- Closes the underside of a robot arm's cast base, so that dust can't get in from below.
- The base stands on a flat plate. Nothing may touch that plate.
- Measured from the base's centre and its standing face: a round recess 220 mm across and 6 mm deep, with a 192 mm opening in its floor.
- Six M4 threads on a 206 mm circle in the recess floor, the first on the x axis.
- A rubber gasket, 0.8 mm when squeezed, lies on the recess floor. Button-head M4 screws stand 2.2 mm high.
- No load; hidden once the arm is mounted; dry indoor air.
- 400 pieces a year.

The recess decides the thickness. Gasket, sheet and screw head must fit in 6 mm: 0.8 + 2 + 2.2 = 5 mm, which leaves 1 mm above the plate. A 3 mm sheet would bring the heads level with the standing face.

Nobody sees this cover and it carries nothing, so plain DC01 steel sheet is enough. It is laser cut and zinc plated against rust.

The disc is 218 mm across. That leaves 1 mm all round in the recess, so it drops in without fitting, and it covers the 192 mm opening by 13 mm on each side. Six 4.5 mm holes on the 206 mm circle take the screws.

CAD program (CadQuery, mm):

```python
"""Bottom cover. z = 0 is the side on the gasket, 5.2 mm above the base's standing face; z points down."""

import math
import cadquery as cq

CLEAR = {3: 3.4, 4: 4.5, 5: 5.5, 6: 6.6, 10: 11, 12: 13.5}


def ring(circle, count, start=0.0):
    """Points evenly spaced on a bolt circle."""
    return [polar(circle / 2, start + k * 360 / count) for k in range(count)]


def polar(r, angle, centre=(0, 0)):
    return centre[0] + r * math.cos(math.radians(angle)), centre[1] + r * math.sin(math.radians(angle))


BOTTOM_RECESS = (220, 6)
BOTTOM_SCREWS = ring(206, 6)
BOTTOM_THICK = 2

result = (
    cq.Workplane("XY")
    .circle((BOTTOM_RECESS[0] - 2) / 2)
    .extrude(BOTTOM_THICK)
    .pushPoints(BOTTOM_SCREWS)
    .circle(CLEAR[4] / 2)
    .cutThruAll()
)
```
